The plate carries a pallet vehicle's steered wheel and both its motors. Datum: steering axis, top face; X forward. Room: X -262 to 390, Y ±321; below Z -3, under the hood lids, Y ±328.

Below: slewing ring Ø420 over Ø340, top at Z -23, 12 M12 on Ø390 from 15°, Ø10 dowel at 0°; encoder 40° round on R288, neck Ø20, M5 at Y ±20; two M12 stops at (44, ±226). Ledges at Y ±300: M12 at X -160, -20, 140, 280; Ø10 dowels at (210, -300), (-90, 300).

Above: traction motor, Ø130, M12 at (±88, ±88); steering motor at X 288, Ø70, M8 at ±52; M12x1 switches at (20, ±229); backplates, M8 at X -220, 0, 180, Y ±160; flat cabinet feet on Y ±300, M10 from below at X -200, 60, 320.

Cables: Ø50 at (335, ±215); Y ±182–258 behind X -188.

Sides: a strip 8 wide and 20 high welded to each, X -230 to 350, top at Z -3, for the hood lids.

Wheel load 22.5 kN. Dry hall; 20 a year.

The ring and both motors must line up, so one piece locates them all. It is S235 plate, 646 x 640 x 25 mm, laser-cut and drilled. The lids' two strips are welded on before any milling, so that their heat can't warp the seat. The ring's 2 mm deep seat and both motor bores are then milled in one set-up.

Each ledge takes half the wheel load, on average 176 mm outside the half of the ring that brings it. That bends the middle section, about 446 mm wide between its bores, with 1.98 kN m, or about 43 MPa. Strength therefore doesn't set the thickness. The cabinet feet need a flat top, so the M12 heads sink 13 mm, and 10 mm of steel remains over the ring's seat.

One ledge dowel fits a round hole and places the plate. The other lies in a slot that points at the first, which takes up the ledges' pitch error. The ring's dowel also gets a slot, because the seat already centres the ring.

CAD program (FreeCAD, mm):

```python
"""Drive plate."""

import math
import FreeCAD as App
import Part
from FreeCAD import Vector

SIDES = (-1, 1)
FREE = {3: 3.4, 4: 4.5, 5: 5.5, 6: 6.6, 8: 9, 10: 11, 12: 13.5}  # ISO 273 clearance holes
SKIN = 3
BREAK = 0.4  # cut edges that a hand meets are ground off by so much, at 45 degrees
BUNDLE_WAY = 50
HOOD_X = (2735, 3393)
BAY_X = (HOOD_X[0] + SKIN, HOOD_X[1] - SKIN)
PLATE_T = 25
PLATE_X = (BAY_X[0] + 3, BAY_X[1] - 3)  # the drive plate is finished on the bench, and bolted onto two ledges that are faced on the welded chassis
BAY_LEDGE_X = 3060
BAY_LEDGE_SCREWS, BAY_LEDGE_DOWEL = (-220, -80, 80, 220), -150  # from the ledge's middle
RISER_X, RISER_Y, FRONT_RISER = 2812, (182, 258), (3335, 215)  # cable slots at the rear, grommets at the front
DRIVE_X = 3000
MODULE = 4
GEAR_TEETH = 126
PINION_TEETH = 18
PINION_R = MODULE * (GEAR_TEETH + PINION_TEETH) / 2
RING_D = 420
RING_RACE = 340
OUTER_PCD = 390
SEAT_DEPTH = 2
MOTOR_PILOT = 130
MOTOR_HOLES = 88
STEER_PILOT = 70
STEER_HOLES = 52
ENCODER_ANGLE = 40
ENCODER_HOLES = 20
STOP_R = 230
STOP_D = 24
STOP_ANGLE = 95
SWITCH_ANGLE = 92
DOWEL_D = 10
DOWEL_DEPTH = 14
DOWEL_SLOT = (13, DOWEL_D + 0.05)  # toward the spigot or dowel that places the piece, and across
COUNTERBORE = (20, 13)  # for ISO 4762 M12
CABINET_Y = 320
FOOT_BOLT_X = (2800, 3060, 3320)
FOOT_BOLT_Y = 300
BACKPLATE_FEET = (2780, 3000, 3180)
BACKPLATE_FOOT_Y = 160


def ring(d, count, start=0):
    """Points on a pitch circle."""
    angles = [math.radians(start + 360 * k / count) for k in range(count)]
    return [(d / 2 * math.cos(a), d / 2 * math.sin(a)) for a in angles]


def corners(a, b):
    """The four points (+-a, +-b)."""
    return [(i * a, j * b) for i in SIDES for j in SIDES]


def moved(points, by):
    return [(u + by[0], v + by[1]) for u, v in points]


ENCODER_AT = ring(2 * PINION_R, 1, ENCODER_ANGLE)[0]
FIXED_STOPS = [ring(2 * STOP_R, 1, 180 + s * (STOP_ANGLE + math.degrees(STOP_D / STOP_R)))[0] for s in SIDES]
SWITCHES = [ring(2 * STOP_R, 1, 180 + s * (SWITCH_ANGLE + math.degrees(STOP_D / 2 / STOP_R)))[0] for s in SIDES]  # they trip at the leading edge of a third stop, which turns with the wheel
PLATE_SCREWS = [(BAY_LEDGE_X + x - DRIVE_X, s * FOOT_BOLT_Y) for s in SIDES for x in BAY_LEDGE_SCREWS]
PLATE_DOWELS = [(BAY_LEDGE_X + s * BAY_LEDGE_DOWEL - DRIVE_X, s * FOOT_BOLT_Y) for s in SIDES]
PLATE_SLOT_ANGLE = math.degrees(math.atan2(FOOT_BOLT_Y, BAY_LEDGE_DOWEL))  # the first dowel places the plate, the second lies in a slot that points at it


def window(piece, u, v, r=5):
    """Cuts a rectangle with rounded corners through the plate."""
    box = Part.makeBox(abs(u[1] - u[0]), abs(v[1] - v[0]), PLATE_T, Vector(min(u), min(v), -PLATE_T))
    upright = [e for e in box.Edges if abs(e.CenterOfMass.z + PLATE_T / 2) < 1e-6]
    return piece.cut(box.makeFillet(r, upright))


def bores(piece, points, d, span):
    """Cuts cylinders at points of the plate, between two heights."""
    return piece.cut([Part.makeCylinder(d / 2, span[1] - span[0], Vector(x, y, span[0])) for x, y in points])


def ring_seat(piece, bore, d, span):
    base, height = Vector(0, 0, span[0]), span[1] - span[0]
    return piece.cut(Part.makeCylinder(d / 2, height, base).cut(Part.makeCylinder(bore / 2, height, base)))


def dowel_slot(piece, at, span, angle=0):
    """A milled slot, at that angle to X: its dowel only clocks a piece that a spigot or another dowel places."""
    r = DOWEL_SLOT[1] / 2
    a = DOWEL_SLOT[0] / 2 - r
    wire = Part.Wire([
        Part.LineSegment(Vector(-a, -r, 0), Vector(a, -r, 0)).toShape(),
        Part.Arc(Vector(a, -r, 0), Vector(a + r, 0, 0), Vector(a, r, 0)).toShape(),
        Part.LineSegment(Vector(a, r, 0), Vector(-a, r, 0)).toShape(),
        Part.Arc(Vector(-a, r, 0), Vector(-a - r, 0, 0), Vector(-a, -r, 0)).toShape(),
    ])
    slot = Part.Face(wire).extrude(Vector(0, 0, span[1] - span[0]))
    slot.Placement = App.Placement(Vector(at[0], at[1], span[0]), App.Rotation(Vector(0, 0, 1), angle))
    return piece.cut(slot)


def rims(piece, *heights):
    """The edges of the outermost faces, without those of the round holes that screws, grommets and spigots fill."""
    return [e for e in piece.Edges if len(e.Vertexes) == 2 and any(abs(e.CenterOfMass.z - z) < 1e-4 for z in heights)]


def make_drive_plate(edge=BREAK):
    through, blind = (-PLATE_T, 0), (-PLATE_T, DOWEL_DEPTH + 1 - PLATE_T)
    plate = Part.makeBox(PLATE_X[1] - PLATE_X[0], 2 * CABINET_Y, PLATE_T, Vector(PLATE_X[0] - DRIVE_X, -CABINET_Y, -PLATE_T))
    for s in SIDES:
        plate = window(plate, [x - DRIVE_X for x in (BAY_X[0] - 20, RISER_X)], [s * y for y in RISER_Y], 12)
    plate = bores(plate, [(FRONT_RISER[0] - DRIVE_X, s * FRONT_RISER[1]) for s in SIDES], BUNDLE_WAY, through)
    plate = ring_seat(plate, RING_RACE - 4, RING_D, (-PLATE_T, SEAT_DEPTH - PLATE_T))
    plate = bores(plate, [(0, 0)], MOTOR_PILOT, through)
    plate = bores(plate, [(PINION_R, 0)], STEER_PILOT, through)
    screws = ring(OUTER_PCD, 12, 15) + FIXED_STOPS + PLATE_SCREWS
    plate = bores(plate, screws, FREE[12], through)
    plate = bores(plate, screws, COUNTERBORE[0], (-COUNTERBORE[1], 0))
    plate = bores(plate, corners(MOTOR_HOLES, MOTOR_HOLES) + SWITCHES, 12, through)
    plate = bores(plate, moved(corners(STEER_HOLES, STEER_HOLES), (PINION_R, 0)) + [(x - DRIVE_X, s * BACKPLATE_FOOT_Y) for x in BACKPLATE_FEET for s in SIDES], 8, through)
    plate = bores(plate, [(x - DRIVE_X, s * FOOT_BOLT_Y) for x in FOOT_BOLT_X for s in SIDES], FREE[10], through)
    plate = bores(plate, [(ENCODER_AT[0], ENCODER_AT[1] + s * ENCODER_HOLES) for s in SIDES], FREE[5], through)
    plate = bores(plate, [ENCODER_AT], 20, through)
    plate = bores(plate, PLATE_DOWELS[:1], DOWEL_D, through)
    plate = dowel_slot(plate, PLATE_DOWELS[1], blind, PLATE_SLOT_ANGLE)
    plate = dowel_slot(plate, (OUTER_PCD / 2, 0), blind)
    return plate.makeChamfer(edge, rims(plate, 0, -PLATE_T))


result = make_drive_plate()
Part.show(result)
```
